- Closes a servo motor's stator, holds the rear bearing and carries the encoder. z = 0 is the stator's rear face, positive rearward.
- Stator: 48 H7 seat, 2.3 mm deep; M3 threads on a 56 mm circle at 60°, 120°, 240°, 300°; 35 mm bore further in.
- Bearing: 26 × 8 mm, z = −4 to 4, free to slide; a wave spring behind it gives 45 N when 1.5 mm high.
- Shaft: 8 mm, passing to the rear.
- Encoder base: rests at z = 7.5, with a loose 30.6 mm collar 2 mm deep; two M2.5 screws at x = ±24.4. Three 5 mm posts under it, 18.4 mm from the axis at 90°, 210° and 330°, reach down to z = 3.9, and the points of their screws to z = 3.6.
- Cover: four columns land at z = 16, at x = ±24.3, y = ±13, with M3 screws.
- A gasket surrounds the bracket: 55.8 mm square inside, corners notched.
- Bearing load 95 N across.
- 20,000 a year.

Seven posts and seats at different heights on one thin plate make this a die casting, in A380. The plate is 3 mm thick and follows the gasket's inside with 0.1 mm to spare.

The rotor's air gap depends on the bearing lying true to the stator, so the face, the 48 h7 spigot and the 26 H7 bearing seat are turned in one chucking. The spigot is 2 mm high and does not reach the floor of its seat, so the bracket bears on its face.

The hub runs from z = −5 to 7.5, partly inside the stator's bore, which saves length. Its seat ends at z = 5.5, 1.5 mm behind the bearing, and that is the spring's working height. An 11 mm hole passes the shaft.

At the rear the hub is milled to 29.94 mm, so the encoder's collar can shift 0.3 mm for setting. Two bosses take its screws. Four taller ones, 6 mm across at the top, carry the cover's columns.

CAD program (CadQuery, mm):

```python
"""Rear bracket."""

from math import cos, radians, sin, tan
import cadquery as cq

FLANGE = 60
HALF = 29.9
NOTCH_X, NOTCH_Y, NOTCH_SLOPE, NOTCH_R = 19, 16.8, 26, 4
RIM = 2  # wall of the cover, and width of the sealing face
M3 = 3
M3_CORE = 2.5
M3_CLEAR = 3.4
M25 = 2.5
M25_CORE = 2.05
POINT = 118
LEAD_IN = 0.4
STOCK = 0.5  # on the machined faces of the die castings
CORE_DRAFT = 3
CAST_R = 0.6  # in the inside corners of the die castings
REAR_BEARING = (10, 26, 8, 15.1)  # 6000, floating
REAR_BEARING_Z = 87.5
H7 = 0.015
SPRING_GAP = 1.5
CORE_D = 56
TIE_ANGLES = (60, 120, 240, 300)
SHELL_END = 91.5
ROOM_D = 48
REAR_T, SPIGOT_H, SPIGOT_WALL = 3, 2, 2
REAR_HUB_D, REAR_HUB_Z, REAR_HUB_END, REAR_PILOT_D, REAR_HOLE_D = 31.5, 86.5, 99, 30, 11
SPIGOT_D, REAR_PILOT_FIT = ROOM_D - 0.01, REAR_PILOT_D - 0.06
SPRING_SEAT_Z = REAR_BEARING_Z + REAR_BEARING[2] + SPRING_GAP
COVER_SCREW_X, COVER_SCREW_Y, COVER_BOSS_D, COVER_BOSS_END, COVER_TAP, COVER_DRILL = 24.3, 13, 6, 107.5, 7.5, 9
BASE_SCREW_X, BASE_BOSS_D, BASE_TAP, BASE_DRILL = 24.4, 5.6, 4.8, 5.6
BASE_SKIRT = 2


def polar(r, angle):
    return (r * cos(radians(angle)), r * sin(radians(angle)))


TIES = [polar(CORE_D / 2, a) for a in TIE_ANGLES]
COVER_SCREWS = [(i * COVER_SCREW_X, j * COVER_SCREW_Y) for i, j in ((1, 1), (-1, 1), (-1, -1), (1, -1))]
BASE_SCREWS = [(BASE_SCREW_X, 0), (-BASE_SCREW_X, 0)]


def placed(shape, points, z):
    """Copies of a shape at the points, at height z."""
    return cq.Workplane("XY", origin=(0, 0, z)).pushPoints(points).eachpoint(lambda loc: shape.moved(loc), True)


def notch_floor(x, grow=0):
    """Height of the notch's sloping floor at x."""
    return NOTCH_Y + (HALF - x) * tan(radians(NOTCH_SLOPE)) + grow / cos(radians(NOTCH_SLOPE))


def body_section(grow, edge):
    """The notched square, grown all round."""
    h, wall = HALF + grow, NOTCH_X + grow
    root = (wall, notch_floor(wall, grow))
    side = [(wall, h), root, (h, notch_floor(h, grow))]
    right = side + [(x, -y) for x, y in reversed(side)]
    points = list(reversed(right + [(-x, -y) for x, y in right]))
    return (
        cq.Sketch()
        .polygon([*points, points[0]])
        .vertices()
        .filter(lambda v: abs(abs(v.Y) - root[1]) < 0.001)
        .fillet(NOTCH_R - grow)
        .reset()
        .vertices()
        .filter(lambda v: min(abs(abs(v.Y) - y) for y in (h, side[2][1])) < 0.001)
        .fillet(edge)
        .reset()
    )


def turned(*points, rounded=()):
    """A solid of revolution about z, from its (radius, z) profile; the corners listed in rounded get a casting's radius."""
    profile = cq.Sketch().polygon([*points, points[0]])
    if rounded:
        corners = [cq.Vector(*points[k]) for k in rounded]
        profile = (
            profile.vertices()
            .filter(lambda v: any((v.Center() - q).Length < 0.001 for q in corners))
            .fillet(CAST_R)
            .reset()
        )
    return cq.Workplane("XZ").placeSketch(profile).revolve(360, (0, 0, 0), (0, 1, 0))


def tapped_hole(d, core, tap, drill):
    """A blind tapped hole that runs from z = 0 toward -z."""
    return turned((0, 0), (d / 2, 0), (d / 2, -tap), (core / 2, -tap), (core / 2, -drill), (0, -drill - core / 2 / tan(radians(POINT / 2))))


def slope(length, angle):
    return length * tan(radians(angle))


def rear(z):
    return z - SHELL_END


def rear_casting():
    """The rear bracket as it leaves the die, parted at its front face."""
    hub, seat, spigot = REAR_HUB_D / 2, REAR_BEARING[1] / 2 - STOCK, ROOM_D / 2
    nose, floor, end = rear(REAR_HUB_Z) - STOCK, rear(SPRING_SEAT_Z) - STOCK, rear(REAR_HUB_END) + STOCK
    inner, outer = spigot - SPIGOT_WALL, spigot + STOCK
    plate = (
        cq.Workplane("XY", origin=(0, 0, -STOCK))
        .placeSketch(body_section(-RIM - 0.1, edge=2))
        .extrude(REAR_T + STOCK, taper=CORE_DRAFT)
    )
    hub_and_spigot = turned(
        (0, nose), (hub - 0.2, nose), (hub + 0.2, -STOCK), (inner - 0.2, -STOCK), (inner, -SPIGOT_H - STOCK), (outer - 0.1, -SPIGOT_H - STOCK), (outer + 0.1, -STOCK),
        (outer + 1, -STOCK), (hub + 2, REAR_T), (REAR_PILOT_D / 2 + STOCK + 0.1, REAR_T), (REAR_PILOT_D / 2 + STOCK - 0.1, end), (0, end), rounded=(2, 3, 6, 9))
    cover_h = rear(COVER_BOSS_END) - REAR_T
    cover_boss = cq.Solid.makeCone(COVER_BOSS_D / 2 + slope(cover_h, 1), COVER_BOSS_D / 2, cover_h)
    base_boss = cq.Solid.makeCone(BASE_BOSS_D / 2 + 0.25, BASE_BOSS_D / 2, end - REAR_T)
    draft = slope((floor - nose) / 2, CORE_DRAFT)
    bore = turned((0, nose), (seat + draft, nose), (seat - draft, floor), (REAR_HOLE_D / 2 + 0.3, floor), (REAR_HOLE_D / 2, end), (0, end), rounded=(2,))
    return (
        plate.union(hub_and_spigot)
        .union(placed(cover_boss, COVER_SCREWS, REAR_T))
        .union(placed(base_boss, BASE_SCREWS, REAR_T))
        .cut(bore)
    )


seat, spigot, c, far = (REAR_BEARING[1] + H7) / 2, SPIGOT_D / 2, LEAD_IN, FLANGE
nose, floor, end, pilot = rear(REAR_HUB_Z), rear(SPRING_SEAT_Z), rear(REAR_HUB_END), REAR_PILOT_FIT / 2
p = rear_casting()
# face, spigot and bearing seat, in one chucking
p = p.cut(turned((0, nose - 1), (far, nose - 1), (far, 0), (spigot, 0), (spigot, c - SPIGOT_H), (spigot - c, -SPIGOT_H), (REAR_HUB_D / 2 + 0.5, -SPIGOT_H),
                 (REAR_HUB_D / 2 + 0.5, nose), (seat + c, nose), (seat, nose + c), (seat, floor), (0, floor)))
# pilot and seats of the encoder
p = p.cut(turned((0, end), (pilot - c, end), (pilot, end - c), (pilot, end - BASE_SKIRT - 0.5), (pilot + 2, end - BASE_SKIRT - 0.5), (pilot + 2, end + 1), (0, end + 1)))
p = p.cut(cq.Workplane("XY", origin=(0, 0, end)).pushPoints(BASE_SCREWS).circle(BASE_BOSS_D).extrude(1))
p = p.cut(placed(tapped_hole(M25, M25_CORE, BASE_TAP, BASE_DRILL).val(), BASE_SCREWS, end))
p = p.cut(placed(tapped_hole(M3, M3_CORE, COVER_TAP, COVER_DRILL).val(), COVER_SCREWS, rear(COVER_BOSS_END)))
p = p.cut(cq.Workplane("XY").pushPoints(TIES).circle(M3_CLEAR / 2).extrude(REAR_T))

result = p
```
